Needed: 200,000 a year, for the gear end of a rolling toy's inner core. Datum in mm: ball centre, z forwards on the drive axis, y up.

- Shuts in the gears, carries the output shaft and passes a 50 N rearward push to the outer shell.
- Core frame: face at z −7 with a spigot of radius 14.7, 0.8 high. Screw bosses at (0, 8.9) and (−5.72, −6.82), tops z −12.5, for 1.4 mm screws with 2.7 heads.
- Output shaft: steel, 3 mm, on the axis.
- Shell's thrust face: z −16.2, flat from radius 1.85 to 2.8, turning at 360 rpm.
- Gear pins, 1 mm: (6.35, −4.87) ends at z −13.2; (7.24, 1.52) ends at z −15. Their gears end at −10.9 and −13.6.
- The output gear ends at z −13.5.
- Motor shaft at (0, −6) ends at z −9.8, flush with a pinion that must not walk off.
- Shell's inside: radius 19.
- Greased, indoors.

This cover is a bearing twice over: the shaft turns in it, and its end runs against the shell. Acetal does both with grease, and injection moulding forms the shaft's bore and both pin seats on one core.

The bore is 3.08 mm and 1.9 mm long. Round it a 6 mm boss ends at z −16, with 0.2 mm play to the shell. Its contact ring, radius 1.85 to 2.7 mm, has 12 mm², so 50 N gives about 4 MPa. The floor is 1.4 mm thick, against 1 mm for the walls, because it carries that push.

The pin seats are 1.02 mm wide. The second pin reaches past the floor's inner face, so a boss outside keeps 0.85 mm of wall behind its seat. A 1.4 mm post stops 0.4 mm behind the pinion and keeps it on its shaft.

The outside follows a sphere of 18 mm radius, about 1 mm clear of the shell, with the screw heads in wells.

The model, in OpenSCAD:

```openscad
// Gearbox cover.

$fn = 144;
eps = 0.01;

draft_angle = 0.6;
lead_in = 0.3;
fine_lead_in = 0.15;
root_round = 0.25;
slip = 0.05;
end_play = 0.1;
thrust_play = 0.2;
socket_top = -16.2;
core_wall = 1;
bulkhead_front = -6;
bulkhead_rear = bulkhead_front - core_wall;
cover_r = 18;
cover_inside = -14.1;
cover_outside = -15.5;  // the floor is thicker than the walls: it takes the rearward push
spigot_r = 14.7;
cover_rim = 0.7;
clear_d = 1.6;
well_d = 3.2;
cover_screw_r = 8.9;
cover_screw_angles = [90, 230];
cover_boss_top = -12.5;
motor_y = -6;
motor_shaft_out = 3.8;
stages = [[9, 34], [9, 34], [9, 28]];  // pinion and wheel, from the motor on
modules = [0.3, 0.3, 0.4];
pinion_end = [-10.9, -13.6];
first_gear_r = 8;  // its pinion's tips stand clear of the output gear's, which the end play brings level with them
pin_d = 1;
pin_len = 8;
pin_boss_d = 2.6;
pin_floor = [-5.2, -7];
pin_end_play = 0.15;
pin_bosses_end = [-4.4, -16];
seat_play = 0.02;
journal_play = 0.08;
keeper_d = 1.4;
keeper_y = -7;
keeper_gap = 0.4;
shaft_d = 3;
thrust_boss_d = 6;

// On a sphere about the centre: the distance from the axis at a height, or the height at a distance.
function across(radius, offset) = sqrt(radius^2 - offset^2);

// How far a drafted wall leans over that height.
function lean(height, angle = draft_angle) = abs(height) * tan(angle);

// The angle between sides a and b of a triangle.
function included(a, b, opposite) = acos((a * a + b * b - opposite * opposite) / (2 * a * b));

centre_distance = [for (i = [0:2]) modules[i] * (stages[i][0] + stages[i][1]) / 2];
first_gear_angle = -90 + included(-motor_y, first_gear_r, centre_distance[0]);
second_gear_angle = first_gear_angle + included(first_gear_r, centre_distance[2], centre_distance[1]);
pins_r = [first_gear_r, centre_distance[2]];
pins_angle = [first_gear_angle, second_gear_angle];

inside_r = cover_r - core_wall;
seat_r = spigot_r + slip;
seat_z = cover_boss_top - core_wall;
rim_z = bulkhead_rear - cover_rim;
rim_r = across(cover_r, rim_z);
thrust_face = socket_top + thrust_play;

module polar(radius, angle) {
    rotate([0, 0, angle]) translate([radius, 0, 0]) children();
}

// A boss at that radius on +x, with a web as wide as itself that runs out to the wall.
module lug(radius, width, root, tip) {
    hull()
        for (x = [radius, radius + 2 * width])
            translate([x, 0, root])
                cylinder(h = tip - root, r1 = width / 2, r2 = width / 2 - lean(tip - root));
}

// A drafted round boss of diameter d at its tip, sunk by eps at its root.
module post(d, root, tip, edge = 0) {
    way = sign(tip - root);
    root_r = d / 2 + lean(tip - root);
    rotate_extrude()
        polygon([
            [0, root - way * eps],
            [root_r, root - way * eps],
            [root_r, root],
            [d / 2, tip - way * edge],
            if (edge > 0) [d / 2 - edge, tip],
            [0, tip]
        ]);
}

// The room of a cored hole, with its lead-in.
module bore(d, mouth, floor_z, edge = lead_in) {
    way = sign(floor_z - mouth);
    rotate_extrude()
        polygon([
            [0, mouth - way * eps],
            [d / 2 + edge, mouth - way * eps],
            [d / 2 + edge, mouth],
            [d / 2, mouth + way * edge],
            [d / 2, floor_z],
            [0, floor_z]
        ]);
}

// The half section of the inside, with a fillet round the floor.
module inside_section() {
    intersection() {
        offset(r = root_round)
            intersection() {
                circle(inside_r - root_round);
                translate([-inside_r, cover_inside + root_round]) square(2 * inside_r);
            }
        translate([-1, -cover_r]) square([seat_r + 1, cover_r]);
    }
    // lead-in of the spigot's seat
    polygon([
        [-1, bulkhead_rear - lead_in],
        [seat_r, bulkhead_rear - lead_in],
        [seat_r + lead_in + eps, bulkhead_rear + eps],
        [-1, bulkhead_rear + eps]
    ]);
}

module shell() {
    rotate_extrude()
        difference() {
            intersection() {
                circle(cover_r);
                translate([0, cover_outside]) square([rim_r, bulkhead_rear - cover_outside]);
            }
            inside_section();
        }
}

module lugs() {
    intersection() {
        union() {
            for (angle = cover_screw_angles)
                rotate([0, 0, angle])
                    lug(cover_screw_r, well_d + 2 * core_wall, cover_outside, cover_boss_top);
            for (i = [0:1])  // seats of the pins
                rotate([0, 0, pins_angle[i]])
                    lug(pins_r[i], pin_boss_d, cover_outside, pinion_end[i] - end_play);
        }
        sphere(cover_r - core_wall / 2);
    }
}

difference() {
    union() {
        lugs();
        shell();
        post(thrust_boss_d, cover_outside, thrust_face, lead_in);  // runs against the rear shell's socket
        translate([0, keeper_y, 0])  // keeps the pinion from walking off its shaft
            post(keeper_d, cover_inside, bulkhead_front - motor_shaft_out - keeper_gap, fine_lead_in);
        polar(pins_r[1], pins_angle[1])
            post(pin_boss_d, cover_outside, pin_bosses_end[1], lead_in);
    }
    bore(shaft_d + journal_play, cover_inside, thrust_face - eps);
    for (i = [0:1])
        polar(pins_r[i], pins_angle[i])
            bore(pin_d + seat_play, pinion_end[i] - end_play, pin_floor[i] - pin_len - pin_end_play, fine_lead_in);
    for (angle = cover_screw_angles)
        polar(cover_screw_r, angle) {
            post(well_d, cover_outside - 1, seat_z);
            bore(clear_d, seat_z, cover_boss_top + eps, fine_lead_in);
        }
}
```
